- Closes the rear of a hand-turned sleeve, clamps its magnet stack and houses a bearing and a brake collar.
- Datum: face towards the sleeve, z = 0, rearwards positive.
- Sleeve: 116 mm bore, end at z = -0.3, four M4 threads on 126 mm.
- Stack: end face at z = -23.3, 115.9 mm across. Two 5 mm pins on 107.5 mm, at 45° and 225°, reach z = -17.8.
- Bearing: 114.3 mm outside, z = 5.85 to 12.2, outer ring pressed forwards with 220 N.
- Fixed parts inside: tube 88.4 mm; sleeve 101.5 mm from z = -2.8; drum 112 mm from z = 15.2.
- Brake collar: 136 mm outside, z = 19.3 to 30.3, drawn shut by a tangential screw, 62.5 mm off the axis at 45°, that leaves sideways. The cover must hold the collar against 42 Nm yet let it float.
- A radial M6 screw in the drum at 45°, z = 24.8, must be reachable.
- Baked at 250 °C. 150 a year.

The cover is turned from 304 like a stepped ring, since nearly every neighbour is round and shares its axis.

A 115.94 mm spigot centres it in the sleeve and reaches 23.3 mm forwards to press on the stack. Two 5.1 mm holes receive the pins. The bore is 98 mm at the stack, then 110 mm where it must clear the fixed sleeve.

The bearing seat is 114.28 mm, a light press fit, with its shoulder at z = 5.85. Behind it a recess of 137.5 mm leaves the brake collar room to float. Opposite the screw, a 4.98 mm hole holds a pin on which the collar can slide. At 42 Nm that pin carries 42 / 0.0625 = 670 N.

A window milled at 45° lets the brake screw out sideways and gives access to the M6 screw. The M4 heads sit in counterbores 5.9 mm deep in the recess's floor, below the collar. The outside widens to 145 mm to enclose the recess.

CAD program (CadQuery, mm):

```python
"""End cover."""

import cadquery as cq

LENGTH = 150.7  # of the product's fixed housing, from whose front face the X_ stations count
EDGE, BREAK = 0.5, 0.3  # chamfers on outer edges, and at seats and holes
LEAD_IN = 1  # cone ahead of a buried bearing seat
PLAY, TIGHT = 0.06, 0.02  # of sliding fits, and of press fits
AIR_OD = 114.3
AIR_W = 6.35
NOSE_L = 35.5
REAR_FLANGE_T = 17.5
REAR_LIP = 2
MAGNET_L = 40
MAGNET_PLAY = 0.1
KEEPER_T = 2.5
THIMBLE_L = 78.2
SEAM = 0.3  # stays open, so that the cover screws clamp the magnet stack
THIMBLE_BORE = 116
COVER_D, COVER_L, COVER_LIP_D, COVER_CONE_L = 145, 32, 135.5, 10.5
COVER_BORE, COVER_WEB_D, COVER_MOUTH_D, HUB_GAP = 98, 110, 115.5, 1.5
COVER_PCD = 126
COVER_SCREWS = 4
COVER_HOLE = 4.5
COVER_SINK_D = 8
COVER_SINK = 19
PINS = 2
PIN_PCD = 107.5
PIN_FIRST = 45
PIN_D = 5
PIN_HOLE_L = 14
PIN_SLIP_D = 5.1
PIN_SLIP_L = 6.5
BRAKE_ANGLE = 45
BRAKE_W = 11
BRAKE_R = 62.5
BRAKE_END_PLAY = 0.4
BRAKE_RECESS_D = 137.5
WINDOW_GAP = 5
AIR_SPRING_H = 3
X_THIMBLE = 39.5
X_MAGNETS = 52
RING_L = MAGNET_L + 2 * MAGNET_PLAY
X_RING_END = X_MAGNETS + RING_L
X_COVER = X_THIMBLE + THIMBLE_L + SEAM
X_AIR_REAR = LENGTH - REAR_FLANGE_T - AIR_SPRING_H - AIR_W
X_BRAKE = LENGTH - REAR_LIP - BRAKE_END_PLAY - BRAKE_W / 2
AIR_BORE = AIR_OD - TIGHT
PIN_HOLE_D = PIN_D - TIGHT
COVER_SPIGOT_L = X_COVER - X_RING_END - KEEPER_T
COVER_STEP = LENGTH - NOSE_L - HUB_GAP - X_COVER
COVER_FLOOR = X_AIR_REAR - X_COVER
COVER_SEAT = COVER_FLOOR + AIR_W
BRAKE_FLOOR = X_BRAKE - BRAKE_W / 2 - BRAKE_END_PLAY - X_COVER


def section(*corners):
    """Half section of a turned piece, from (diameter, z) corners."""
    return cq.Workplane("XZ").polyline([(d / 2, z) for d, z in corners]).close()


def rims(piece, *corners):
    """The circular edges at these (diameter, z) corners."""
    return piece.newObject([edge for edge in piece.edges("%CIRCLE").vals() for d, z in corners
                            if abs(2 * edge.radius() - d) < 0.001 and abs(edge.Center().z - z) < 0.001])


spigot = THIMBLE_BORE - PLAY
cover = section(
    (COVER_BORE, -COVER_SPIGOT_L), (spigot, -COVER_SPIGOT_L), (spigot, 0), (COVER_LIP_D, 0),
    (COVER_D, COVER_CONE_L), (COVER_D, COVER_L), (BRAKE_RECESS_D, COVER_L), (BRAKE_RECESS_D, BRAKE_FLOOR),
    (COVER_MOUTH_D, BRAKE_FLOOR), (COVER_MOUTH_D, COVER_SEAT + LEAD_IN), (AIR_BORE, COVER_SEAT),
    (AIR_BORE, COVER_FLOOR), (COVER_WEB_D, COVER_FLOOR), (COVER_WEB_D, COVER_STEP), (COVER_BORE, COVER_STEP),
).revolve(360, (0, 0, 0), (0, 1, 0))
cover = rims(cover, (spigot, -COVER_SPIGOT_L), (COVER_D, COVER_L), (BRAKE_RECESS_D, COVER_L)).chamfer(EDGE)
cover = rims(cover, (COVER_LIP_D, 0)).chamfer(BREAK)
cover = (
    cover.copyWorkplane(cq.Workplane("XY", origin=(0, 0, COVER_L)))
    .polarArray(COVER_PCD / 2, 0, 360, COVER_SCREWS)
    .cboreHole(COVER_HOLE, COVER_SINK_D, COVER_SINK)
)

brake = cq.Workplane("XY", origin=(0, 0, BRAKE_FLOOR)).transformed(rotate=(0, 0, BRAKE_ANGLE))
window = (  # window for the thumb screw and the lock screw
    brake.moveTo(BRAKE_R - WINDOW_GAP, -WINDOW_GAP)
    .box(COVER_D / 2, COVER_D / 2, COVER_L, centered=False)
)
cover = (
    cover.cut(window)
    .copyWorkplane(brake)
    .pushPoints([(-BRAKE_R, 0)])
    .hole(PIN_HOLE_D, PIN_HOLE_L)
)
cover = (
    cover.copyWorkplane(cq.Workplane("XY", origin=(0, 0, -COVER_SPIGOT_L)))
    .polarArray(PIN_PCD / 2, PIN_FIRST, 360, PINS)
    .circle(PIN_SLIP_D / 2)
    .cutBlind(PIN_SLIP_L)
)

result = cover
```
